The scrubbing deck of a floor robot hangs on parallel links. On each side one bracket under the steel chassis plate holds the front ends of two links.

- Two link pivots, one above the other, 41 and 111 mm below the chassis. Each is a shoulder screw with an M6 thread 11 mm long; the link runs on the bracket's outer face.
- Ahead of the pivot line a gear motor leaves 18 mm of room. Behind it the deck's side plate starts at 53 mm.
- A tapped M5 hole for a rail goes right through the chassis, 7.5 mm behind the pivot line. Its edge is only 0.5 mm outside the bracket's outer face.
- If the brushes catch on a threshold, the lower pivot takes 1,150 N fore and aft, and the upper one 590 N the opposite way.
- The space is splashed with water and detergent.
- 800 a year.

A flat plate can take these loads, since both pivots pull almost in its own plane. I cut it from 6 mm S235 and weld its upper edge to the chassis, so it is coated together with the frame. No bend or separate fastener is needed. On the outer face the weld leaves out the first 15 mm behind the pivot line, or it would run into the M5 hole's thread. That gap is near the middle of the edge, where bending loads the weld least.

The two holes are tapped M6 right through the plate, and the shoulder screws go straight in.

The gear motor is close, so the front edge stays straight, 13 mm ahead of the pivots. The plate widens backward instead, from 26 mm at the foot to 47 mm at the weld, where the bending moment is greatest.

With the brushes caught, the lower pivot puts 1,150 N × 70 mm = 81 N m on the section through the upper hole. That section is about 40 mm wide, and the stress is about 55 MPa, well below S235's yield. The lower corners are rounded by 12 mm.

CAD program (CadQuery, mm):

```python
"""Link hanger. x runs backward from the pivot line, and y up from the floor; the chassis's underside is at y = 205."""

import cadquery as cq

CHASSIS_Z = 205
LINK_Z = (94, 164)

hanger = (
    cq.Workplane("XY")
    .polyline([(-13, LINK_Z[0] - 13), (13, LINK_Z[0] - 13), (34, CHASSIS_Z), (-13, CHASSIS_Z)])
    .close()
    .extrude(6)
    .edges("|Z")
    .edges("<Y")
    .fillet(12)
    .faces(">Z")
    .workplane(origin=(0, 0, 0))
    .pushPoints([(0, z) for z in LINK_Z])
    .hole(6)
)

result = hanger
```
